This part closes the magnetic circuit of a small relay and carries its core, armature hinge and return spring. From the core's axis at the part's inner face, the hinge edge lies 14.7 mm up and 20 forward; the core's 6.4 mm tenon passes through at the axis; a 3.5 mm countersunk screw with a 6.5 mm head sits 20.8 below, in a plastic seat 18 wide that ends 25.4 below. The coil fills a radius of 11.7 for 18.2 forward, and its bobbin's guides, 18 apart, flank this part's upright leg. A 1.5 mm thick armature rocks 2.7 degrees on the edge and must be located sideways and vertically. The spring's open hook, bore 3.1 and gap 2.3, pulls forward with 5 N at 17.2 up and 5.2 forward, and pull-in is trimmed there. Flux is 24 µWb, mass counts, there is no annealing, and 500,000 are needed yearly.

One bent strip can do all of this. I use DC01 steel, 17.6 mm wide and 2 mm thick, made in a progressive die and nickel plated; the screw's countersink is drilled afterwards. The bend's inside radius is 1 mm, half the thickness.

The spring's anchor is a tab cut from the top leg and bent up, which saves a part. Its neck is 2 mm wide and 2 mm thick, so the hook's 2.3 mm gap slips on from the side. The head is 3.2 mm wide, more than the 3.1 mm bore, so the hook can't lift off. Bending the tab trims the spring's pull.

The tab's window leaves 10.4 x 2 mm of steel, where 24 µWb makes 1.2 T. At 1 mm thick it would be 2.3 T, past saturation.

At the front, two lugs 3 mm wide and 2.3 mm long stand either side of the hinge edge and locate the armature.

The part in FreeCAD (millimetres):

```python
"""Frame. Origin on the inner face, on the core's axis."""

from math import radians
import FreeCAD as App
import Part
from FreeCAD import Vector

CORNER_R = 0.3
FRAME_W, FRAME_T, FRAME_R, FRAME_K = 17.6, 2, 1, 0.38
FRAME_Y, FRAME_BOTTOM_Z, FRAME_TOP_Z = -13.5, 6.3, 46.2  # FRAME_Y is the inner face
SCREW_Z = 10.7
COUNTERSINK = 7.6
SCREW_HOLE = 4.8
TAB_W, TAB_R, TAB_TOP_Z, STEM_TOP_Z = 3.2, 0.5, 51.2, 49
TAB_ROOT, TAB_RELIEF = 4.2, 1  # from the inner face
HINGE_Y, LUG_W, LUG_L = 6.5, 3, 2.3  # the frame's end
CORE_Z = 31.5
TENON_D = 6.4
NECK_W = 2
TOP_LEG_H = FRAME_TOP_Z - CORE_Z
BEND_L = radians(90) * (FRAME_R + FRAME_K * FRAME_T)
TAB_STEM_L, TAB_L = STEM_TOP_Z - FRAME_TOP_Z - FRAME_R, TAB_TOP_Z - FRAME_TOP_Z - FRAME_R
TAB_HALF = [(NECK_W / 2, 0), (NECK_W / 2, TAB_STEM_L), (TAB_W / 2, TAB_STEM_L + CORNER_R), (TAB_W / 2, TAB_L)]
TAB_OUTLINE = TAB_HALF + [(-x, y) for x, y in reversed(TAB_HALF)]
TAB_WINDOW_W, TAB_WINDOW_L = TAB_W + 2 * FRAME_T, TAB_RELIEF + BEND_L + TAB_L + FRAME_T


def polygon_face(points):
    return Part.Face(Part.makePolygon(points + points[:1]))


def edge_at(shape, x, y, z):
    """The edge whose middle is nearest to the point."""
    return min(shape.Edges, key=lambda e: e.CenterOfMass.distanceToPoint(Vector(x, y, z)))


under, length = TOP_LEG_H - FRAME_T, HINGE_Y - FRAME_Y
bottom = FRAME_BOTTOM_Z - CORE_Z
profile = [
    (-FRAME_T, bottom),
    (0, bottom),
    (0, under),
    (length + LUG_L, under),
    (length + LUG_L, TOP_LEG_H),
    (-FRAME_T, TOP_LEG_H),
]
frame = polygon_face([Vector(-FRAME_W / 2, y, z) for y, z in profile]).extrude(Vector(FRAME_W, 0, 0))
frame = frame.makeFillet(FRAME_R, [edge_at(frame, 0, 0, under)])
frame = frame.makeFillet(FRAME_R + FRAME_T, [edge_at(frame, 0, -FRAME_T, TOP_LEG_H)])

# Hinge edge between two lugs, and the window that is punched round the tab
hinge_w = FRAME_W - 2 * LUG_W
hinge_gap = Part.makeBox(hinge_w, LUG_L, FRAME_T, Vector(-hinge_w / 2, length, under))
window_y = TAB_ROOT - TAB_RELIEF
neck = Part.makeBox(NECK_W, TAB_RELIEF, FRAME_T, Vector(-NECK_W / 2, window_y, under))
window = Part.makeBox(TAB_WINDOW_W, TAB_WINDOW_L, FRAME_T, Vector(-TAB_WINDOW_W / 2, window_y, under))
window = window.makeFillet(TAB_R, [
    edge_at(window, x, y, under + FRAME_T / 2)
    for x in (-TAB_WINDOW_W / 2, TAB_WINDOW_W / 2)
    for y in (window_y, window_y + TAB_WINDOW_L)
])
frame = frame.cut(hinge_gap).cut(window.cut(neck))

# Spring tab, bent up: a neck for the hook, and a head that keeps it on
bend = polygon_face([
    Vector(-NECK_W / 2, TAB_ROOT, under),
    Vector(NECK_W / 2, TAB_ROOT, under),
    Vector(NECK_W / 2, TAB_ROOT, TOP_LEG_H),
    Vector(-NECK_W / 2, TAB_ROOT, TOP_LEG_H),
]).revolve(Vector(0, TAB_ROOT, TOP_LEG_H + FRAME_R), Vector(1, 0, 0), 90)
tab_y, tab_z = TAB_ROOT + FRAME_R, TOP_LEG_H + FRAME_R
tab = polygon_face([Vector(x, tab_y, tab_z + z) for x, z in TAB_OUTLINE]).extrude(Vector(0, FRAME_T, 0))
tab = tab.makeFillet(TAB_R, [
    edge_at(tab, x, tab_y + FRAME_T / 2, tab_z + TAB_L) for x in (-TAB_W / 2, TAB_W / 2)
])
frame = frame.fuse(bend).fuse(tab)

inward = Vector(0, 1, 0)
screw = Vector(0, -FRAME_T, SCREW_Z - CORE_Z)
tenon_hole = Part.makeCylinder(TENON_D / 2, FRAME_T, Vector(0, -FRAME_T, 0), inward)
screw_hole = Part.makeCylinder(SCREW_HOLE / 2, FRAME_T, screw, inward)
countersink = Part.makeCone(COUNTERSINK / 2, 0, COUNTERSINK / 2, screw, inward)  # 90 degrees

result = frame.cut(tenon_hole).cut(screw_hole).cut(countersink).removeSplitter()
Part.show(result)
```
